A 6 mm steel stem rocks 5° each way about a cross pin, and water at 31 bar stands below it. Design the seal that keeps the case above dry, with as little drag on the stem as possible.

All heights are below the pin's axis. The seat is a 20 mm bore with its floor at 5.7 mm. A flat steel retainer closes it at 2.5 mm and has a 7 mm hole for the stem. Directly under the retainer a PTFE ring, 6.1 × 9 × 0.5 mm, follows the stem sideways by about 0.25 mm each way.

A plastic liner comes up through the floor by 1.4 mm. It is 15 mm across at the floor and 13.7 mm at its top, with an 11.3 mm bore there.

Water is between 4 and 49 °C, and may stand for decades. Quantity: 30,000 a year.

So close to the pivot, 5° moves the stem by at most 0.5 mm (5.7 × sin 5°). Rubber can flex that far, so it needn't slide on the stem; only the PTFE ring slides, under the retainer. I use EPDM for long life in water, at 50 Shore A for low drag, pressed in a mould that parts at the dry face.

The rim is 4 mm thick in 3.2 mm of room, a squeeze of a fifth. It is 18 mm across in the 20 mm seat, because squeezed rubber needs somewhere to go; a full-width rim would push its surplus into the web. Its 14.4 mm bore centres on the liner's end.

A sleeve of 5.3 mm bore, stretched by an eighth, grips the stem. Between sleeve and rim runs a web 1.6 mm thick, which does the flexing. A recess 9.6 mm across and 0.5 mm deep in the top takes the PTFE ring, with room for it to follow the stem.

The part in CadQuery (millimetres):

```python
"""Stem seal. z = 0 is the dry face, under the retainer and 2.5 mm below the pin's axis; z points up. EPDM of 50 Shore A. The rim centres on the liner's end and is squeezed by a fifth; the sleeve is stretched by an eighth; the web flexes close under the pivot."""

import cadquery as cq

NECK_GAP = 0.4
SEAT_D = 20
SEAT_DEPTH = 3.8
STEM_D = 6
RETAINER_T = 1
SEAL_D, SEAL_WEB, SEAL_SLEEVE = SEAT_D - 2, 1.6, 3.2  # the squeezed rim has room to bulge outward
BACKUP = (6.1, 9, 0.5)  # this ring follows the stem, and keeps the seal out of the retainer's bore

rim, bore, recess = (SEAT_DEPTH + NECK_GAP - RETAINER_T) / 0.8, STEM_D / 2 - 0.35, BACKUP[1] / 2 + 0.3

# A revolve about z of the outline through (radius, z) points.
result = (
    cq.Workplane("XZ")
    .polyline([
        (bore, -BACKUP[2]), (bore, -SEAL_SLEEVE), (3.9, -SEAL_SLEEVE), (4.3, -SEAL_WEB), (6.7, -SEAL_WEB),
        (7.2, -rim), (SEAL_D / 2, -rim), (SEAL_D / 2, 0), (recess, 0), (recess, -BACKUP[2]),
    ])
    .close()
    .revolve(360, (0, 0, 0), (0, 1, 0))
)
```
